- Carries a 535 mm square table top on a single column.
- Datum: the column's axis and this part's upper face, on which the top's case lies flat.
- Four M5 screws go up into the case, 226.3 mm from the axis, 90° apart, under the top's diagonals; 15 mm washers sit under their heads.
- Below: the column's end, 100 mm across, held by three 4 mm countersunk wood screws on a 72 mm circle.
- An M10 tie rod on the axis ends 4.5 mm above the upper face. On it sit a 30 × 2.5 mm washer, disc springs 3.75 mm high and a nut 8.4 mm high, with 1.4 kN. The case has a 34 mm hole over them.
- Leaning on a corner, with 150 N at 308 mm from the axis, presses down with up to 204 N at one M5 screw.
- Keep within 320 mm of the axis, as there are screw heads beyond.
- 500 a year.

Four screws far out and one column in the middle call for a cross, with an arm to each screw. I rout it from 25 mm plywood, whose plies run along both pairs of arms; solid wood would have short grain in two of them.

The arms are 60 mm wide. Where the root curve ends, 65 mm from the axis, the bending is 204 × 161 = 32.8 N m, and the stress 32,800 / 6,250 = 5.2 MPa. Roots rounded to 35 mm widen the arms towards the column. Overall length is 500 mm, which leaves 21 mm of wood beyond each screw hole.

The washer, springs and nut stack to 14.65 mm. A well 12 mm deep and 32 mm across sinks them, so the rod ends 1.85 mm beyond the nut and the thread is fully used. Under the washer 13 mm of plywood remains, pressed with 1,400 / 594 = 2.4 MPa. The lower edges, which a hand can find, are rounded to 3 mm, and the whole is painted.

The part in build123d (millimetres):

```python
"""Pedestal cross. The origin is on the column's axis in the lower face; the upper face, the brief's datum, is at z = 25. The arms lie along x and y."""

import math
from build123d import *

ROD_HOLE = 12
NUT_WELL_D = 32
NUT_WELL_H = 12
COLUMN_SCREW_CIRCLE = 72
COLUMN_SCREWS = 3
CROSS_L, CROSS_W, CROSS_T, CROSS_ROOT_R, CROSS_EDGE = 500, 60, 25, 35, 3  # its arms lie under the table's diagonals
TABLE_SCREW_AT = 160
TABLE_SCREW_HOLE = 6
CLEAR = {3: 3.4, 4: 4.5}  # clearance holes
SINK_D = {3: 6.8, 4: 8.4}  # countersinks for ISO 10642 M3 and for 4 mm wood screws


def circle_of(d, count, start=0):
    return [(d / 2 * math.cos(a), d / 2 * math.sin(a)) for a in (math.radians(start + 360 * k / count) for k in range(count))]


CROSS_TURN = 45
CROSS_SPOTS, CROSS_COLUMN_SPOTS = circle_of(2 * math.hypot(TABLE_SCREW_AT, TABLE_SCREW_AT), 4), circle_of(COLUMN_SCREW_CIRCLE, COLUMN_SCREWS, 90 - CROSS_TURN)


def holes(spots, d, z, depth=None):
    """Round holes down from the level z of the piece being built; right through if no depth is given."""
    with Locations(*[(x, y, z) for x, y in spots]):
        Hole(d / 2, depth)


def sunk_holes(spots, screw, face, deeper=0):
    """Countersunk clearance holes from a face of the piece being built."""
    with Locations(face), Locations(*spots):
        CounterSinkHole(CLEAR[screw] / 2, SINK_D[screw] / 2 + deeper, counter_sink_angle=90)


def cross_blank():
    """The arms run along the grain of the plies."""
    with BuildSketch() as blank:
        SlotOverall(CROSS_L, CROSS_W)
        SlotOverall(CROSS_L, CROSS_W, rotation=90)
        fillet([v for v in blank.vertices() if math.hypot(v.X, v.Y) < CROSS_W], CROSS_ROOT_R)
    return blank.sketch


with BuildPart() as cross:
    extrude(cross_blank(), CROSS_T)
    fillet(cross.edges().group_by(Axis.Z)[0], CROSS_EDGE)
    with Locations((0, 0, CROSS_T)):
        CounterBoreHole(ROD_HOLE / 2, NUT_WELL_D / 2, NUT_WELL_H)
    holes(CROSS_SPOTS, TABLE_SCREW_HOLE, CROSS_T)
    sunk_holes(CROSS_COLUMN_SPOTS, 4, Plane.XY.offset(CROSS_T))

result = cross.part
```
